Each rotor arm of a quadcopter folds down about a hinge. This catch keeps it up while the rotors stand still; in flight, thrust closes the joint.

Datum: the tube's axis in the joint's face, x outward, z up.

- Pivot: M3 screw at (-5.5, 22), in a fork with an 8.06 mm gap that narrows by about 0.1 mm when the screw is tightened.
- To be held: a flange from x = 0 to 10, top at z = 24.5, top edges rounded 1.6 mm. The hinge is at (5, -20).
- Load: the arm's weight, about 0.6 N m about the hinge.
- Spring: 4 mm outside, standing at x = -12.5 from z = 11.5, 12 mm long and 5 N when shut.
- The fixed block's top lies at z = 16.5 below the pivot and 17.4 at x = -15.
- Opened by a finger; snaps shut by itself as the arm rises.
- 12 a year, indoors.

The arm's weight pulls on the hook with about 0.6 N m / 43 mm = 14 N, so aluminium 6061-T6 is ample. The profile is milled in one piece and anodised red.

The hook reaches 5 mm down behind the flange with 0.06 mm of play. The flange presses on it slightly above the pivot's height, so the load turns the hook further shut. A ramp of about 40° under the nose lets the rising flange lift it, and a tab reaching x = 24 takes the finger.

Lifted 25°, the hook's tip stands 1.9 mm above the flange, and the tail's lower corner lands on the block as a stop. A foot below the pivot rests on the block while the arm is folded, so the spring cannot tip the hook too low.

The latch is 7.8 mm thick and stays free when the screw draws the fork in. The spring's seat is 5.5 mm wide and set 0.5 mm toward the tail, which keeps its rim off the coils as the latch tilts.

The model, in CadQuery:

```python
"""Latch."""

import math
import cadquery as cq

LATCH_PIVOT = (-5.5, 22)
LATCH_W = 8
LATCH_TOP, LATCH_TAB, LATCH_TAIL = 30, 24, (-16, 21.6)  # the tail's lower corner lands on the fixed block
CATCH_DEPTH = 5
CATCH_PLAY = 0.06
SPRING_L = 12
SPRING_FOOT = (-12.5, 11.5)
SPRING_SEAT, SPRING_SEAT_AT = 5.5, SPRING_FOOT[0] - 0.5  # in the latch, set toward the tail: its rim clears the coils at full lift
PIVOT_HOLE = 3.1
LATCH_T = LATCH_W - 0.2  # the latch stays free when its pivot screw draws the fork's ears in
FLANGE_T = 10
FLANGE_TOP = 24.5


def outline(corners):
    """A closed outline through corners (x, y, radius)."""
    bends = []
    for before, corner, after in zip(corners[-1:] + corners, corners, corners[1:] + corners[:1]):
        tip, radius = cq.Vector(*corner[:2]), corner[2]
        a, b = (cq.Vector(*before[:2]) - tip).normalized(), (cq.Vector(*after[:2]) - tip).normalized()
        half = a.getAngle(b) / 2
        back = radius / math.tan(half)
        bends.append((tip + a * back, tip + (a + b).normalized() * (radius / math.sin(half) - radius), tip + b * back))
    start, middle, end = bends[0]
    face = cq.Workplane("XY").moveTo(start.x, start.y).threePointArc(middle, end)
    for start, middle, end in bends[1:]:
        face = face.lineTo(start.x, start.y).threePointArc(middle, end)
    return face.close()


def make_latch():
    """A sprung hook with a finger tab, and a ramp on which the flange snaps in.

    Drawn in side view from the brief's datum: x outward, y up (the brief's z), and the thickness along z from 0.

    The flange bears on it just above its pivot, so the arm's weight draws it shut. Its foot holds it ready while the arm is folded.
    """
    (tail, under), catch, tip = LATCH_TAIL, FLANGE_T + CATCH_PLAY, FLANGE_TOP - CATCH_DEPTH
    tail_side = [(tail - 3, LATCH_TOP - 1, 1), (tail - 3, under + 4.5, 1), (tail, under, 1), (-9, under, 1.6), (-7, 17.2, 2), (-2.6, 16.3, 0.5), (-0.6, LATCH_PIVOT[1], 3)]
    hook_side = [(-0.6, FLANGE_TOP, 1.5), (catch, FLANGE_TOP, 1.5), (catch, tip, 0.4), (catch + 1.2, tip, 0.5), (catch + 10, LATCH_TOP - 3, 3), (LATCH_TAB, LATCH_TOP - 1, 1), (LATCH_TAB, LATCH_TOP + 2, 1),
                 (catch, LATCH_TOP, 10), (LATCH_PIVOT[0], LATCH_TOP, 10)]
    latch = outline(tail_side + hook_side).moveTo(*LATCH_PIVOT).circle(PIVOT_HOLE / 2).extrude(LATCH_T)
    seat = (
        cq.Workplane("XZ", origin=(SPRING_SEAT_AT, under, LATCH_T / 2))
        .circle(SPRING_SEAT / 2)
        .extrude(-(SPRING_FOOT[1] + SPRING_L - under))
    )
    return latch.cut(seat)


result = make_latch()
```
